A press ram, 50 mm in diameter, carries its tool holder through this piece. Heights count forward from the ram's front face.

- Ram: bore 20 H7, 10 deep; four M6 threads, 14 deep, on a 35 mm circle at 0, 90, 180 and 270°.
- Holder: a flange 54 across, flat against this piece, with four M6 screws on a 40 mm circle at 45° to the ram's. They reach 11.4 mm in.
- A hardened plug, 20 mm across with 1 mm chamfers, stands 10 mm out of the holder. It centres the holder and pushes back with 30 kN on its end.
- Nothing may stand proud of the face under the holder.
- Indoor workshop, oil mist.
- 300 a year.

The plug's thrust sets the length. Its end face is 18 mm across inside the chamfers, so 30 kN gives 118 N/mm² on the floor of the bore, which C45 takes unhardened. Behind that floor the ram's own bore lies open, so the load has to spread sideways. With the piece 30 long and the bore 10 deep, 20 mm remain, and shear round the plug is 30,000 / (π × 20 × 20) = 24 N/mm².

It is turned to 54 mm, matching the holder. The spigot is 8 long, so it stops short of the ram's bore floor and the faces meet. Spigot and bore are each cut with the face that they locate.

The ram's screws sit in counterbores 11 wide and 7 deep, which sink their 6 mm heads by a millimetre. The holder's four threads lie between them, tapped 14 deep.

The model, in CadQuery:

```python
"""Tool adapter."""

import cadquery as cq

EDGE = 0.5
LEAD_IN = 1
SLIP = 0.02
PITCH = {2: 0.4, 2.5: 0.45, 3: 0.5, 4: 0.7, 5: 0.8, 6: 1, 8: 1.25}
CLEAR = {2: 2.4, 2.5: 2.9, 3: 3.4, 4: 4.5, 5: 5.5, 6: 6.6, 8: 9}
COUNTERBORE = {3: 6, 5: 9, 6: 11, 8: 14}
SINK = 7  # depth of the M6 counterbores
TOOL_BORE, TOOL_BORE_L, TOOL_SPIGOT_L, RAM_CIRCLE, TOOL_TAP = 20, 10, 8, 35, 14  # H7 bore and four M6
TOOL_D = 54
ADAPTER_L = 30
TOOL_CIRCLE = 40


def core_drill(m):
    return round(m - PITCH[m] + 0.01, 1)


def tap(m, depth):
    """Blind threads, drilled three pitches deeper."""
    core = core_drill(m)
    drilled = depth + 3 * PITCH[m]
    return (
        cq.Workplane("XZ")
        .polyline([
            (0, 0),
            (m / 2, 0),
            (m / 2, -depth),
            (core / 2, -depth),
            (core / 2, -drilled),
            (0, -drilled - 0.3 * core),
        ])
        .close()
        .revolve(360, (0, 0), (0, 1))
        .val()
    )


spigot = (
    cq.Workplane("XY")
    .circle((TOOL_BORE - SLIP) / 2)
    .extrude(-TOOL_SPIGOT_L)
    .faces("<Z")
    .edges()
    .chamfer(LEAD_IN)
)

tool_thread = tap(6, TOOL_TAP)
tool_threads = (
    cq.Workplane("XY", origin=(0, 0, ADAPTER_L))
    .polarArray(TOOL_CIRCLE / 2, 45, 360, 4)
    .eachpoint(lambda loc: tool_thread.moved(loc), True)
)

adapter = (
    cq.Workplane("XY")
    .circle(TOOL_D / 2)
    .extrude(ADAPTER_L)
    .faces(">Z")
    .workplane(origin=(0, 0, ADAPTER_L))
    .hole(TOOL_BORE, TOOL_BORE_L)
    .faces("<Z or >Z")
    .edges()
    .chamfer(EDGE)
    .faces(">Z")
    .workplane(origin=(0, 0, ADAPTER_L))
    .polarArray(RAM_CIRCLE / 2, 0, 360, 4)
    .cboreHole(CLEAR[6], COUNTERBORE[6], SINK)
    .cut(tool_threads)
    .union(spigot)
)

result = adapter
```
